A child's prosthetic hand picks up toy bricks and balls with hard plastic fingertips. They need a surface that grips.

From the fingertip's joint axis, x toward the end:
- The gripping side is flat up to x = 8 mm, then curls up in a quarter circle of 7.6 mm radius to the end face at x = 15.6 mm. The end face runs on a little way, straight.
- The joint's slot, 4.4 mm wide, cuts into the middle of the flat up to x = 1.06 mm. With the fingertip fully bent, by 60 degrees, the finger's steel link, 4 mm thick, lies in this slot and reaches x = 1.04 mm at the flat.
- The fingertip is 7.8 mm wide, with its long edges rounded to 0.9 mm.
- Objects are held on the flat and on the curl, with 5 N as a rule and 7.5 N at most.
- Friction on smooth plastic must reach at least 0.34, also after much handling with sweaty hands.
- A child must not be able to peel it off easily.
- Yearly need: 200, four to a hand.

Rubber gives the friction, and EPDM stands up to sweat and handling. A moulded cap would need a tool that 200 pieces don't repay, so the pad is a plain strip: cut by laser from 1.5 mm sheet, then bent round the fingertip's curl as it is glued.

The strip is 6 mm wide. That is the flat left between the rounded edges, 7.8 - 2 x 0.9, so its sides don't overhang where a nail could lift them. It starts at x = 1.4 mm, covers the flat from there, follows the whole quarter circle and ends in a 1 mm straight lip on the end face. The front edge thus lies away from the gripping side, where objects would otherwise rub it loose. Glue over the full length is to hold it, so the start keeps clear of the joint. If the strip started at x = 0.6 mm, its first 0.46 mm would hang over the slot without glue, and at full bend the link would press 0.4 mm into that edge and could work it loose. From x = 1.4 mm the whole strip lies on the fingertip, and the link clears it by 0.3 mm. The friction still has to be measured on real bricks.

The part in CadQuery (millimetres):

```python
"""Tip pad."""

import cadquery as cq

TIP_PALM = -5.2
TIP_CURL_X = 8
TIP_CURL_R = 7.6
PAD_T, PAD_W, PAD_START, PAD_LIP = 1.5, 6, 1.4, 1  # it starts clear of the joint's slot and of the bent link

TIP_CURL_Y = TIP_PALM + TIP_CURL_R
TIP_END = TIP_CURL_X + TIP_CURL_R

pad = (
    cq.Workplane("XY")
    .moveTo(PAD_START, TIP_PALM - PAD_T)
    .lineTo(TIP_CURL_X, TIP_PALM - PAD_T)
    .tangentArcPoint((TIP_END + PAD_T, TIP_CURL_Y), relative=False)
    .lineTo(TIP_END + PAD_T, TIP_CURL_Y + PAD_LIP)
    .lineTo(TIP_END, TIP_CURL_Y + PAD_LIP)
    .lineTo(TIP_END, TIP_CURL_Y)
    .tangentArcPoint((TIP_CURL_X, TIP_PALM), relative=False)
    .lineTo(PAD_START, TIP_PALM)
    .close()
    .extrude(PAD_W / 2, both=True)
)

result = pad
```
